On top of a robot stands an electric motor that needs a closed hood against dust and damp cloths. Heights are from the plate it stands on, radii and angles from the motor's axis.

- Motor: 60 mm square, 79 mm over its corners, 146 mm high. On its 240° side are two plugs, up to 143 mm high and out to 43 mm radius at their corners, 8 mm to either side of the middle. Their 5 mm cables run down there and through the plate, inside 52 mm radius.
- Fixing: four M4 threads at 59 mm radius, from 25° in steps of 90°. Each lies in a metal stop 7.1 mm across and 2 mm high.
- A foam seal is squeezed to 2 mm under the foot.
- Connectors stand at -20° and 160°: nothing beyond 60 mm radius at the foot there, or 55 mm above it.
- Free height: 204 mm.
- It should resist fire, as motor and cables are inside.
- 300 a year.

A thin, closed hood with a foot and a bulge is one moulding; in sheet metal it would need several joined pieces. ABS V0 is flame-retardant.

The wall is 2.5 mm. The hood tapers from 51 to 42 mm radius over 178 mm, about 3° a side, so it leaves the mould easily and still clears the motor's corners. About 31 mm stays free above the motor.

At plug height a plain cone would be too tight: the plugs' corners reach about 43 mm, the inner wall only 41 mm. A rib standing 4.5 mm out at 240° makes that room and leads the cables down. It ends 8 mm below the top.

The 3 mm foot has a radius of 57 mm, with lugs only at the four screws, so it passes the connectors. The lugs' 6 mm holes take metal sleeves that carry the screws' force, because ABS would creep. A 1.25 mm fillet joins wall and foot.

CAD program (CadQuery, mm):

```python
"""Tower. Origin on its gasket."""

import cadquery as cq
from math import cos, radians, sin

GASKET_GAP = 2
LIMITER_D = {3: 5, 4: 6}  # split steel sleeves that carry the screws' preload through the plastic covers
DECK_Z = 123
TOWER_TOP, TOWER_TOP_R, TOWER_FOOT_R, TOWER_WALL, TOWER_EDGE = 311, 42, 51, 2.5, 4
TOWER_RIB, TOWER_RIB_W, TOWER_RIB_DROP, TOWER_RIB_ANGLE = 4.5, 48, 8, 240
TOWER_RIB_BLEND, TOWER_RIB_ROOT = 3, 4
TOWER_FILLET = TOWER_WALL / 2  # between wall and flange
TOWER_FLANGE_R, TOWER_FLANGE, TOWER_LUG_R, TOWER_SCREW_R, TOWER_SCREW_ANGLES = 57, 3, 7, 59, (25, 115, 205, 295)
PLATE = 6
PLATE_Z = DECK_Z + GASKET_GAP
PLATE_TOP = PLATE_Z + PLATE
TOWER_Z = PLATE_TOP + GASKET_GAP


def polar(radius, angle):
    return radius * cos(radians(angle)), radius * sin(radians(angle))


TOWER_H = TOWER_TOP - TOWER_Z
TOWER_SCREWS = [polar(TOWER_SCREW_R, a) for a in TOWER_SCREW_ANGLES]


def tower_body(wall=0):
    """The tower without its flange; with a wall, the room inside it. The rib is the way of the motor's cables."""
    def cone(extra, height):
        top = TOWER_FOOT_R - (TOWER_FOOT_R - TOWER_TOP_R) * height / TOWER_H
        profile = (
            cq.Sketch()
            .polygon([(0, 0), (TOWER_FOOT_R + extra - wall, 0), (top + extra - wall, height - wall), (0, height - wall), (0, 0)])
            .vertices(">Y and (not <X)")
            .fillet(TOWER_EDGE - wall)
            .reset()
        )
        return cq.Workplane("XZ").placeSketch(profile).revolve(360, (0, 0, 0), (0, 1, 0))

    def rib_side(plane):
        """All that lies in front of a plane, turned to the rib."""
        return cq.Workplane(plane).rect(500, 500).extrude(200).rotate((0, 0, 0), (0, 0, 1), TOWER_RIB_ANGLE)

    rib = cone(TOWER_RIB, TOWER_H - TOWER_RIB_DROP)
    for side in (1, -1):
        origin = (TOWER_FOOT_R - 4, side * (TOWER_RIB_W / 2 + 2 - wall), 0)
        rib = rib.intersect(rib_side(cq.Plane(origin, normal=(0.1, -side, -0.03))))
    rib = rib.intersect(rib_side(cq.Plane.named("YZ")))
    rib = rib.edges("%HYPERBOLA").fillet(TOWER_RIB_BLEND - wall)

    body = rib.union(cone(0, TOWER_H))
    if not wall:
        # the root runs on smoothly from the rib's sides over its top
        body = body.edges("%HYPERBOLA").fillet(TOWER_RIB_ROOT)
    return body


def tower_foot():
    return (
        cq.Workplane("XY")
        .circle(TOWER_FLANGE_R)
        .extrude(TOWER_FLANGE)
        .union(cq.Workplane("XY").pushPoints(TOWER_SCREWS).circle(TOWER_LUG_R).extrude(TOWER_FLANGE))
        # the corners between flange and lugs
        .edges("|Z")
        .filter(lambda e: abs(e.Center().y) > 1 and e.Center().Length < TOWER_FLANGE_R + 1)
        .fillet(4)
    )


def tower_shape():
    tower = tower_foot().union(tower_body())
    flange_top = tower.faces("|Z").faces(">Z[1]").val()
    return tower.newObject(flange_top.innerWires()).edges().fillet(TOWER_FILLET)


result = (
    tower_shape()
    .cut(tower_body(TOWER_WALL))
    .cut(cq.Workplane("XY").pushPoints(TOWER_SCREWS).circle(LIMITER_D[4] / 2).extrude(TOWER_FLANGE))
)
```
